- A slide pad at the front of a switchgear drawer's shelf. The drawer's steel tray runs on it, and it also stops the drawer from coming right out.
- Each shelf has two, left and right, from one design.
- Datum: the pad's centre on the shelf's top face; x toward the shelf's middle, y back, z up.
- Shelf: galvanised sheet, 1.5 thick, with 10 mm free beneath.
- Tray: its flat underside runs at z = 6.
- Stop: a bridge pressed 4 mm down from the tray, x -1.4 to 23.4, must be caught at y = 14. Lifting the drawer frees it.
- The wheel's guide rail begins at x = -26. With the drawer drawn out to the stop, the wheel stands at y = 93, and the rail lets it rise 5 mm.
- Load: the heaviest drawer weighs an estimated 30 kg. Drawn out, it overhangs and puts about 220 N on each pad. A fitter may pull with 150 N against the stop.
- No lubrication; -5 to +40 °C.
- 7200 a year.

Steel has to slide here without grease, so the pad is acetal. At 7200 a year it is injection moulded.

The top is a plain 48 x 28 mm face at the tray's level. The 220 N doesn't spread over it, though: the drawn-out drawer tips forward on the pad's front edge until its wheels, 107 mm behind that edge, have risen 5 mm. Over the 44 mm between the rounded corners that is 5 N per millimetre. The edge wears to a narrow land: once this is 0.5 mm wide, and only 0.02 mm deep, the pressure is down to 10 MPa, which acetal bears in such slow and rare sliding. The length of 48 covers the whole width of the stop bridge on either side of the shelf, so one symmetrical pad does for left and right, and it still clears the guide rail by 2 mm. The rear edge stands at y = 14 and meets the bridge over its full 4 mm while the tray lies level. The tipped tray lifts the bridge by 28 x 5 / 107 = 1.3 mm, and 2.7 mm of it are still caught.

Underneath, two pockets leave walls and top 2.5 mm thick, with a 5 mm rib between them. Four pegs of 4.8 mm grow from that rib, pass through the shelf and are melted over to heads, so no screw stands in the tray's way. If one pad alone takes the 150 N pull, its pegs are sheared with 150 / (4 x 18) = 2 MPa. That leaves plenty for a jolt.

The gate is in the side, off the sliding face.

The part in build123d (millimetres):

```python
"""Glide. The tray slides on it, and its back stops the tray's bridge, so that the drawer comes out only when it is lifted."""

from math import radians, sin, tan
from build123d import *

THIN = 1.5
DRAFT, ROOT = 1, 0.8  # of mouldings: draft, and the radius of inside corners
PEG_PLAY = 0.2
STAKE = (2.5, 1.2)
GLIDE = (48, 28)
GLIDE_PEG = 5
TRAY_Z = 6
CUT = Mode.SUBTRACT
BOTH = (-1, 1)


def outline(*corners):
    """A face through corners (u, v) or (u, v, radius)."""
    points, ends, edges = [Vector(c[:2]) for c in corners], [], []
    for k, corner in enumerate(corners):
        here, r = points[k], corner[2] if len(corner) > 2 else 0
        back, on = (points[k - 1] - here).normalized(), (points[(k + 1) % len(points)] - here).normalized()
        half = radians(back.get_angle(on)) / 2
        ends.append((here + back * r / tan(half), here + on * r / tan(half)))
        if r:
            edges.append(Edge.make_three_point_arc(ends[k][0], here + (back + on).normalized() * (r / sin(half) - r), ends[k][1]))
    edges += [Edge.make_line(a[1], b[0]) for a, b in zip(ends, ends[1:] + ends[:1]) if (a[1] - b[0]).length > 1e-5]
    face = Face(Wire.combine(edges, tol=1e-4)[0])
    return face if face.normal_at().Z > 0 else -face


def rect(u0, u1, v0, v1, r=0):
    return outline((u0, v0, r), (u1, v0, r), (u1, v1, r), (u0, v1, r))


def rects(w, h, points=((0, 0),), r=0):
    face = rect(-w / 2, w / 2, -h / 2, h / 2, r)
    return [Pos(u, v) * face for u, v in points]


def discs(d, points=((0, 0),)):
    return [Pos(u, v) * Face(Wire.make_circle(d / 2)) for u, v in points]


def on_z(z, *faces):
    """Faces drawn in (x, y), on the plane at z, facing +z."""
    return Sketch([Plane.XY.offset(z) * f for f in faces])


def row(first, last, pitch):
    return [first + k * pitch for k in range(int((last - first) / pitch + 1e-6) + 1)]


def spread(middle, length, pitch):
    """As many places as fit in a length, evenly about its middle."""
    half = length // pitch * pitch / 2
    return row(middle - half, middle + half, pitch)


def inside_corners(part, axis, *levels):
    """The edges where walls rise from a moulding's flat faces, at some levels along an axis."""
    floors = [face for level in levels for face in part.faces().filter_by(axis).filter_by_position(axis, level - 0.01, level + 0.01)]
    walls = [(edge, face) for face in part.faces() if face not in floors for edge in face.edges()]
    return [edge for floor in floors for rim in floor.edges() for edge, wall in walls if edge == rim and (wall.center(CenterOf.MASS) - floor.center()).dot(floor.normal_at()) > 0]


def glide_pegs(x=0, y=0):
    return [(u, y) for u in spread(x, 33, 11)]


def staked(body, hole, pegs):
    """With pegs through the shelf, whose ends are melted down to heads."""
    with BuildPart() as piece:
        add(body)
        extrude(on_z(0, *discs(hole - PEG_PLAY, pegs)), -THIN)
        extrude(on_z(-THIN, *discs(hole + STAKE[0], pegs)), -STAKE[1])
    return piece.part


wall, rib = 2.5, GLIDE_PEG
wide = (GLIDE[1] - rib) / 2 - wall
with BuildPart() as glide:
    extrude(on_z(TRAY_Z, *rects(*GLIDE, r=2)), -TRAY_Z, taper=DRAFT)
    extrude(on_z(0, *rects(GLIDE[0] - 2 * wall, wide, [(0, s * (rib + wide) / 2) for s in BOTH], 1)), TRAY_Z - wall, taper=DRAFT, mode=CUT)
    fillet(inside_corners(glide, Axis.Z, TRAY_Z - wall), ROOT)

result = staked(glide.part, GLIDE_PEG, glide_pegs())
```
